A vending machine hands over drinks through a turning chamber: it takes a standing drink from the cold side, then turns 90 degrees to the buyer. This part is its wall and top.

Datum: the top of its floor disc, on the upright axis. The disc, 123 mm across, is a separate part fixed below.

- Drinks: up to 66 mm across and 215 mm high.
- Neighbours stand 61 mm from the axis.
- Drive from above: 6 mm shaft, 5.5 mm across its flat, the flat from 254 to 265 mm up; 0.5 N m.
- A fixed sheet, 266.1 to 268 mm up, has an arc slot 6.5 mm wide at 40 mm radius, which is to limit the turn to 180 degrees.
- A light sensor above looks down 28 mm from the axis, on the buyer's side, to see whether the drink is gone.
- Damp, cold, touched by hands.
- 1,000 a year.

I mould it in ABS as a bell, open below, so one core forms the inside. It is 262 mm high, with a radius of 60 mm at the foot and 0.6 degrees of draft. Wall and top are 3 mm.

The slot spans 100 degrees. That gives 87 mm between its inner edges at the foot and still about 80 at the top of a tall bottle, for a 66 mm drink. It stops about 10 mm below the top, so a closed ring holds the wall's free edges. The slot's edges lean slightly, to let core and cavity shut off on each other.

A boss grips the shaft's flat over 11 mm. At the full 0.5 N m it sees about 33 MPa, near ABS's 40 or so, so it must be tested at the stops. A 6 mm peg on top runs in the arc slot and takes 0.5 / 0.04 = 12.5 N. Beside it, a 14 mm hole lets the sensor look in once the slot faces the buyer.

The part in OpenSCAD (millimetres):

```openscad
// Drum. A bell with a slot toward +y; the port's sensor looks through its top.

$fn = 96;
eps = 0.01;

DRAFT = 0.6;
DRUM_R = 60;
DRUM_Z = 886;
DRUM_H = 262;
DRUM_SLOT = 100;
DRUM_PEG = 40;
DRUM_EYE = 28;
HOUSING_Z = [850, 1154];

// Section of a shaft or bore with a flat toward -x.
module flatted(d, across) {
    flat = across - d / 2;
    intersection() {
        circle(d = d);
        translate([-flat, -d / 2]) square([across, d]);
    }
}

DRUM_TAPER = DRUM_H * tan(DRAFT);

module drum_slot() {
    spread = 100 * tan(DRUM_SLOT / 2);
    lean = 0.015;
    height = (DRUM_H - 10) / sqrt(1 + lean * lean);
    multmatrix([
        [1, 0, 0, 0],
        [0, 1, lean, 0],
        [0, 0, 1, 0],
        [0, 0, 0, 1]
    ])
        translate([0, 0, -eps])
            linear_extrude(height + eps)
                polygon([[0, 0], [spread, 100], [-spread, 100]]);
}

module bell() {
    difference() {
        rotate_extrude($fn = 360)
            polygon([
                [DRUM_R - 3, 0],
                [DRUM_R, 0],
                [DRUM_R - DRUM_TAPER, DRUM_H],
                [0, DRUM_H],
                [0, DRUM_H - 3],
                [DRUM_R - 3 - DRUM_TAPER, DRUM_H - 3]
            ]);
        drum_slot();
    }
}

module drum() {
    bell();
    // boss
    translate([0, 0, DRUM_H - 9]) cylinder(r1 = 5.4, r2 = 5.5, h = 9);
    // collar
    translate([0, 0, DRUM_H - 1]) cylinder(d = 10, h = 3 + 1);
    // stop peg
    translate([0, DRUM_PEG, DRUM_H - eps])
        cylinder(r1 = 3.04, r2 = 2.98, h = HOUSING_Z[1] - DRUM_Z - DRUM_H + eps);
}

difference() {
    drum();
    // bore
    translate([0, 0, DRUM_H - 10]) linear_extrude(20) flatted(5.95, 5.45);
    // eye
    translate([0, DRUM_EYE, DRUM_H - 6]) cylinder(d = 14, h = 12);
}
```
